This link joins shoulder and elbow of a hanging robot, two parallel axes 770 mm apart. Heights are from the shoulder drive's output face.
- Shoulder output: 140 mm pilot, sixteen M12 on a 116 circle. Elbow output: same pilot and circle, eight M12, face at +26.
- Both drives lie below these faces and are up to 189 across. They stand on housings whose faces are at −52 and −16. Screws go in from above, over steel rings 140 across and 8 thick.
- A 25 mm cable bundle arrives above the shoulder, must be protected on its way to the elbow, and leaves down through the elbow's centre.
- Shoulder stop: 40 × 34 pads meet two flanks 143.5 apart, 108 behind the axis, at −29, with 23 kN.
- Elbow stop: 36 × 28 pads meet a 24 wide lug, 129 from the elbow toward the shoulder, at +4, with 8 kN.
- Peak shoulder torque 2,500 N m. Keep it light; dust must stay out. 60 a year.

A closed box carries bending and twist with little mass and hides the cables, so the link is a hollow A356 sand casting, treated to T6. Walls are 8 mm, with 1.5° draft from a parting along the link.

The slimmest section is 124 × 91 mm. Allowing for its bevelled corners, 2,500 N m gives about 30 MPa, under a fifth of the alloy's yield.

At each hub a 20 mm web takes the drive. It is faced to 18 mm under the steel ring, which spreads the screws' force. A skirt below the web surrounds the drive. Above it, a 158 mm mouth lets in a socket and the cables, and closes with a flat cover on six M5 screws.

The web has a 76 mm hole at the elbow for the cables. The stop crest and lug are cast on, so no screws carry the blow. A pocket above the pad zone lightens the crest, but it opens on one side only and stops 44 mm short of the other flank. That flank and the 37 mm thick pad zone would get shrinkage holes beside 8 mm walls, so the foundry must set chills or a feeder there.

The part in CadQuery (millimetres):

```python
"""Upper arm. x runs from the shoulder (J2) to the elbow (J3); z = 0 lies 92 under the shoulder drive's output face."""

import math
import cadquery as cq

M5, M5_PITCH, M12_CLEAR = 5, 0.8, 13.5  # ISO metric coarse
DRAFT, STOCK, LEAD_IN, POINT, JIG_POINT = 1.5, 4, 0.5, 140, 118  # of castings; chamfer of seats; drills' point angles
LEAN = math.tan(math.radians(DRAFT))


def polar(radius, angle):
    return radius * math.cos(math.radians(angle)), radius * math.sin(math.radians(angle))


def spun(profile):
    """The solid that a profile of (radius, z) sweeps about z; a third number rounds that corner."""
    corners = [corner[:2] for corner in profile]
    half = cq.Sketch().polygon([*corners, corners[0]])
    for r, z, rounding in (corner for corner in profile if len(corner) == 3):
        half = half.reset().vertices(cq.selectors.NearestToPointSelector((r, z, 0))).fillet(rounding)
    return cq.Workplane("XZ").placeSketch(half).revolve(360, (0, 0, 0), (0, 1, 0))


def downward(x, z):
    """A workplane that looks along -Z."""
    return cq.Workplane(cq.Plane(origin=(x, 0, z), xDir=(1, 0, 0), normal=(0, 0, -1)))


def blend(body, solid, x, radius):
    """Adds a hub at x to the body, with a fillet where they meet."""
    corner = cq.Vertex.makeVertex(1000, 300, 100)
    return (
        body.union(solid)
        .edges()
        .filter(lambda e: e.geomType() == "BSPLINE" and abs(e.Center().x - x) < HUB_R + 3)
        .sort(lambda e: e.distance(corner))  # in a fixed order
        .fillet(radius)
    )


def sculpted(rows, mid, bevel, r, wall=0):
    """A loft along x through rows (x, y0, y1, z0, z1) of ten-sided sections that lean in from the parting at z = mid."""
    by, bz = (b - 0.6 * wall for b in bevel)
    sections = []
    for x, y0, y1, z0, z1 in rows:
        y0, y1, z0, z1 = y0 + wall, y1 - wall, z0 + wall, z1 - wall
        up, down = LEAN * (z1 - bz - mid), LEAN * (mid - z0 - bz)
        points = [(y1, mid), (y1 - up, z1 - bz), (y1 - by, z1), (y0 + by, z1), (y0 + up, z1 - bz), (y0, mid),
                  (y0 + down, z0 + bz), (y0 + by, z0), (y1 - by, z0), (y1 - down, z0 + bz)]
        section = cq.Wire.makePolygon([cq.Vector(x, y, z) for y, z in points], close=True)
        sections.append(section.fillet2D(r, [v for v in section.Vertices() if abs(v.Z - mid) > 0.01]))
    return cq.Workplane(obj=cq.Solid.makeLoft(sections))


UPPER_ARM = 770

# the reducers' output faces and carriers
R2_OUT, R3_OUT = 52, 42
CARRIER, OUT_PCD = 140, 116

J2_SEAT = 40
HUB_R, ARM_PARTING, CREST_R, CREST_ANGLE, CREST_TOP = 108, 156, 157, 40, 182  # of the upper arm: the crest behind the shoulder meets J2's stop
CREST_FLANK = polar(HUB_R - 4, 180 + CREST_ANGLE + 6), polar(CREST_R, 180 + CREST_ANGLE - 12)
ARM_WALL, ARM_OUTSIDE = 8, 200
ARM_ROWS = [(40, -92, 92, 76, 186), (140, -78, 78, 92, 192), (250, -66, 66, 108, 200), (380, -62, 62, 114, 205), (510, -62, 62, 116, 207),
            (630, -67, 67, 118, 202), (740, -84, 84, 120, 190)]
ARM_BEVEL = (28, 20)
HUB_MOUTH, SKIRT_R, WEB, HUB_BLENDS = 80, 98, 20, (20, 12)
J3_SEAT = 76
J2_FACE, J3_FACE = J2_SEAT + R2_OUT, J3_SEAT + R3_OUT
HUBS = [(0, J2_SEAT + 5, J2_FACE, 40, 16), (UPPER_ARM, J3_SEAT + 5, J3_FACE, 76, 8)]  # x, end of the skirt, seat, hole in the web, carrier screws
CREST_POCKET = ((-147, -88), (82, 172))
LUG_R, LUG_HALF, LUG_ROOT = 152, 13, 130  # the lug that meets J3's stop
COVER_PCD = 176
CLAMP_RING_OD, CLAMPED = 140, WEB - 2  # a steel ring spreads the carrier screws' force over the web


def crest_outline():
    foot, peak = CREST_FLANK
    outline = (
        cq.Workplane("XY")
        .moveTo(*peak)
        .lineTo(*foot)
        .lineTo(foot[0], -foot[1])
        .lineTo(peak[0], -peak[1])
        .threePointArc((-CREST_R, 0), peak)
        .close()
        .val()
    )
    return cq.Sketch().face(outline).vertices("<X").fillet(14)


def upper_arm_blank():
    arm = sculpted(ARM_ROWS, ARM_PARTING, ARM_BEVEL, 8)
    for (x, skirt, *_), turn, radius in zip(HUBS, (180, 0), HUB_BLENDS):
        hub = spun([(0, skirt), (HUB_R - 1, skirt), (HUB_R + 2, ARM_PARTING), (HUB_R + 1, ARM_OUTSIDE - 22, 20), (HUB_R - 12, ARM_OUTSIDE + STOCK),
                    (0, ARM_OUTSIDE + STOCK)])
        arm = blend(arm, hub.rotate((0, 0, 0), (0, 0, 1), turn).translate((x, 0, 0)), x, radius)

    # the crest has draft both ways from the parting
    crest = crest_outline()
    lower = downward(0, ARM_PARTING).placeSketch(crest).extrude(ARM_PARTING - HUBS[0][1], taper=DRAFT)
    upper = cq.Workplane("XY", origin=(0, 0, ARM_PARTING)).placeSketch(crest).extrude(CREST_TOP - ARM_PARTING, taper=DRAFT)
    arm = arm.union(lower.union(upper))

    x0, x1 = UPPER_ARM - LUG_R, UPPER_ARM - 95
    lug = cq.Sketch().rect(x1 - x0, 2 * LUG_HALF).vertices().fillet(4)
    return arm.union(downward((x0 + x1) / 2, LUG_ROOT).placeSketch(lug).extrude(LUG_ROOT - HUBS[1][1], taper=DRAFT))


def upper_arm_rooms():  # the hollow with its two mouths; the skirts round the reducers
    hollow = sculpted(ARM_ROWS, ARM_PARTING, ARM_BEVEL, 8, ARM_WALL)
    for x, _, seat, *_ in HUBS:
        hollow = hollow.cut(cq.Workplane("XY", origin=(x, 0, 0)).circle(HUB_R).extrude(seat + WEB))
    for x, _, seat, hole, _ in HUBS:
        room = spun([(0, seat - 6), (hole / 2, seat - 6), (hole / 2 + 1, seat + WEB), (SKIRT_R, seat + WEB, 6), (SKIRT_R + 1, ARM_OUTSIDE - 36, 12),
                     (HUB_MOUTH, ARM_OUTSIDE - 18), (HUB_MOUTH - 1, ARM_OUTSIDE + STOCK), (0, ARM_OUTSIDE + STOCK)])
        hollow = hollow.union(room.translate((x, 0, 0)))
    skirts = [spun([(0, skirt), (SKIRT_R + 1, skirt), (SKIRT_R, seat - 6, 5), (0, seat - 6)]).translate((x, 0, 0)) for x, skirt, seat, *_ in HUBS]

    (x0, x1), (z0, z1) = CREST_POCKET
    pocket = (
        cq.Workplane("ZX", origin=((x0 + x1) / 2, -100, (z0 + z1) / 2))
        .placeSketch(cq.Sketch().rect(z1 - z0, x1 - x0).vertices().fillet(10))
        .extrude(130, taper=DRAFT)
        .intersect(cq.Workplane("XY").circle(CREST_R - 9).circle(HUB_R + 4).extrude(ARM_OUTSIDE))
    )
    return hollow, skirts, pocket


hollow, skirts, pocket = upper_arm_rooms()
arm = upper_arm_blank()
for room in (hollow, *skirts, pocket):
    arm = arm.cut(room)

# machined faces round the mouths
for x, *_ in HUBS:
    arm = arm.cut(cq.Workplane("XY", origin=(x, 0, ARM_OUTSIDE)).circle(HUB_R - 5).extrude(15))

M5_CORE = M5 - M5_PITCH
cover_tap = spun([(0, 0), (M5 / 2, 0), (M5 / 2, -9), (M5_CORE / 2, -9), (M5_CORE / 2, -9 - 3 * M5_PITCH),
                  (0, -9 - 3 * M5_PITCH - M5_CORE / 2 / math.tan(math.radians(POINT / 2)))]).val()

# One on each side of a joint. A gauge's two pins go into them at the joint's zero, which sets the encoder again after a repair.
gauge_hole = spun([(0, 0), (2, 0), (2, -6), (0, -6 - 1.9 / math.tan(math.radians(JIG_POINT / 2)))]).rotate((0, 0, 0), (1, 0, 0), 90)

for x, _, seat, _, screws in HUBS:
    # seat of the carrier, with a chamfer at its mouth
    r = CARRIER / 2
    carrier_seat = spun([(0, seat - 6), (r + 15, seat - 6), (r + 15, seat - 2), (r + LEAD_IN, seat - 2), (r, seat - 2 + LEAD_IN), (r, seat), (0, seat)])
    arm = arm.cut(carrier_seat.translate((x, 0, 0)))

    # seat of the clamp ring
    arm = arm.cut(cq.Workplane("XY", origin=(x, 0, seat + CLAMPED)).circle(CLAMP_RING_OD / 2 + 2).extrude(WEB - CLAMPED))

    # carrier screws
    arm = arm.cut(
        cq.Workplane("XY", origin=(x, 0, seat)).polarArray(OUT_PCD / 2, 180 / screws, 360, screws).circle(M12_CLEAR / 2).extrude(CLAMPED)
    )

    # cover screws
    arm = arm.cut(
        cq.Workplane("XY", origin=(x, 0, ARM_OUTSIDE))
        .polarArray(COVER_PCD / 2, 30, 360, 6)
        .eachpoint(lambda loc: cover_tap.moved(loc), useLocalCoordinates=True)
    )

    arm = arm.cut(gauge_hole.translate((x, -HUB_R - 1.5, seat + WEB / 2)))

    # for the fixture, then filled with sealant
    for z, height in ((ARM_OUTSIDE - 34, 34), (seat - 8, WEB + 10)):
        arm = arm.cut(cq.Workplane("XY", origin=(x, 0, z)).polarArray(91, 60, 360, 2).circle(6.5 / 2).extrude(height))

result = arm
```
